Design the nut that turns a small screw's rotation into a 13 mm stroke and moves a robot finger; each hand has five, so 1,000 a year. The screw is 3 mm with a 0.6 mm lead and pulls with 140 N. A hollow push rod, 5 mm outside, must be fixed on top of the nut on the same axis. Behind the nut a flat spine stands 4.5 mm from the axis, with a slot 4.7 mm wide through its 2.5 mm thickness. The slot's lower end is 2.2 mm above a collar that turns with the screw, which the nut must never touch. A magnet 3 mm across and 5 long has to travel with the nut and face backward to a sensor. The screw turns it with up to 46 N mm. It runs greased, in dry rooms.

Sliding on a steel screw calls for phosphor bronze, and at this size the nut is milled from bar and tapped.

It is 7.5 mm high. The lower 3.5 mm hold the thread: 5.8 turns of about 2.7 mm² each carry 140 N at 9 MPa. The upper 4 mm are bored to 4.97 mm, so that the rod is pressed in with 0.03 mm of interference. That joint carries the whole thrust by its grip, and its pull-off force is to be tested.

A tongue at the back, 4.5 mm wide, runs in the spine's slot with 0.1 mm on each side and takes the 46 N mm. It starts 1.25 mm above the nut's foot. When it meets the slot's lower end, the foot is still 0.95 mm clear of the collar.

The tongue's end face has a hole 2 mm deep for the magnet, which is bonded in and stands out toward the sensor.

The part in CadQuery (millimetres):

```python
"""Rod nut. The push rod is pressed into its top; its tongue runs in the bracket's slot and carries the magnet."""

import cadquery as cq

GROOVE_Y = 7
THRUST_PRESS = 0.03  # interference of a seat that carries a drive's thrust by its grip alone
SPINE_Y = 4.5
LONG_THREAD = 3
TONGUE_R = 1.3
ROD_NUT_H = 7.5
ROD_SEAT = 3.5
TONGUE_W = 4.5
TONGUE_L = 5
ROD_NUT_HALF = 4.2
ROD_D = 5
PALM_MAGNET = (3, 5)
MAGNET_SEAT = 2

half = ROD_NUT_HALF

tongue = (
    cq.Workplane("XY", origin=(0, 0, ROD_NUT_H / 2))
    .box(TONGUE_W, GROOVE_Y - 0.2, TONGUE_L, centered=(True, False, True))
    .edges("|Y")
    .fillet(TONGUE_R)
)

nut = (
    cq.Workplane("XY", origin=(0, -half, 0))
    .box(2 * half, half + SPINE_Y - 0.1, ROD_NUT_H, centered=(True, False, False))
    .edges("|Z and <Y")
    .fillet(3)
    .union(tongue)
)

nut = (
    nut.faces(">Z")
    .workplane(origin=(0, 0, 0))
    .cskHole(ROD_D - THRUST_PRESS, ROD_D + 0.6, 90, depth=ROD_NUT_H - ROD_SEAT)
    .faces("<Z")
    .workplane(origin=(0, 0, 0))
    .hole(LONG_THREAD, ROD_SEAT)
    .faces(">Y")
    .workplane(origin=(0, 0, ROD_NUT_H / 2))
    .hole(PALM_MAGNET[0] + 0.05, MAGNET_SEAT)
)

result = nut
```
